In a robot vacuum, air passes sideways from a removable dust bin into a fixed fan duct, and this piece closes the joint between them. Both windows are 54 mm long and 12.5 mm high and face each other across a gap of about 3 mm; five upright bars, each 1.6 mm wide, cross the duct's window. From the window's lower front corner, the duct's face runs 7 mm forward, 60 mm back, 4 mm down and 19.6 mm up, with its upright corners rounded to 4 mm. The bin slides past lengthwise each time it is taken out. The vacuum is 4 kPa, the air carries fine dust, and 60,000 are needed a year.

The seal has to take up a gap that varies with two mouldings and still let the bin slide by hand. Foam 4 mm thick is pressed by about 1 mm, enough to follow both faces without gripping the bin hard.

The opening matches the window, 54 × 12.5 mm, so no edge of the foam stands in the air stream. Round it I leave a land of 4 mm, which is all that the duct offers below the window. Lengthwise the duct's flat ends 3 mm ahead of the window and 2 mm behind it, so the ring's ends lie over the rounded corners. At the ring's back edge the face has fallen away by 4 − √(4² − 2²) = 0.5 mm, which leaves about 0.5 mm of the pressing. The foam must be stuck down round that corner, because the bin meets this end first as it goes in. At 4 kPa the pull on that land is only 0.004 N/mm², so the narrow ring won't be drawn in. Outside corners are rounded by 3 mm, so that the passing bin has no sharp tip to lift. It is a flat ring of even thickness, so it is die-cut from sheet.

CAD program (CadQuery, mm):

```python
"""Duct seal. x runs to the robot's rear and y up, with the window's lower front corner at (64, 51); z runs from the bin to the duct."""

import cadquery as cq

OUTLET_Y = (64, 118)
OUTLET_Z = (51, 63.5)

width = OUTLET_Y[1] - OUTLET_Y[0]
height = OUTLET_Z[1] - OUTLET_Z[0]
middle = (sum(OUTLET_Y) / 2, sum(OUTLET_Z) / 2, 0)
thickness = 4

opening = (
    cq.Workplane("XY", origin=middle)
    .rect(width, height)
    .extrude(thickness)
    .edges("|Z")
    .fillet(2)
)

result = (
    cq.Workplane("XY", origin=middle)
    .rect(width + 8, height + 8)
    .extrude(thickness)
    .edges("|Z")
    .fillet(3)
    .cut(opening)
)
```
